Beside a robot's elbow, a 45 mm hose must be held well out from a rail so that it can swing round in a loop. The rail is 40 mm square with a flat top, and has two upright 9 mm holes on its middle line, 26 mm apart. The hose holder's foot is 40 mm along the rail and 44 mm across, its body 66 mm across. It must stand level with the rail's top or slightly higher, centred 205 mm out from the rail's middle line, with two M6 inserts 22 mm apart parallel to the rail. The hose can push or pull with up to 190 N in any direction. Splashes and glass dust are normal there. One per robot, 300 a year.

Rail top and holder foot are both flat and nearly level with each other, so a straight cantilever plate joins them without a bend. I cut it by laser from 10 mm 6061-T6, 50 mm wide and 258 mm long.

The worst load is an upward pull. From the rail screws to the holder is 205 mm, so 190 N gives 39 N m. Across the two threaded holes the section modulus is 567 mm³, and the stress 69 MPa. The holder moves about 2 mm, which a hose does not mind.

Two M8 threads, 26 mm apart, take screws that come up through the rail, so no heads stand on top. Two 6.6 mm holes let the holder be screwed on from below. The plate runs 33 mm past the holder's middle and so supports its full width. All holes are drilled in a jig, and the plate is anodised.

The part in CadQuery (millimetres):

```python
"""Holder arm, as it lies on the rail.

X runs along the rail, with the arm's middle at -295, and Z = 0 is the rail's top.
Y counts from the rail's side away from the holder, so the rail's middle line is at 20 and the holder's middle at 225.
"""

import cadquery as cq

CLEAR = {3: 3.4, 4: 4.5, 5: 5.5, 6: 6.6, 8: 9, 10: 11, 12: 13.5, 16: 17.5, 20: 22, 24: 26}  # ISO 273 medium

PLATE_AL = 10  # the plate's thickness
UPPER_RAIL_WIDTH = 40
ARM_X = -295
ARM_Y = 225
HOLDER_W = 66
HOLDER_HOLES = [(ARM_X + x, ARM_Y) for x in (-11, 11)]
ARM_SCREWS = [(ARM_X + x, UPPER_RAIL_WIDTH / 2) for x in (-13, 13)]

result = (
    cq.Workplane("XY", origin=(ARM_X, 0, 0))
    .box(50, ARM_Y + HOLDER_W / 2, PLATE_AL, centered=(True, False, False))
    .edges("|Z")
    .fillet(8)
    .faces(">Z")
    .workplane(origin=(0, 0, 0))
    .pushPoints(ARM_SCREWS)
    .hole(8)  # M8, tapped through
    .pushPoints(HOLDER_HOLES)
    .hole(CLEAR[6])
)
```
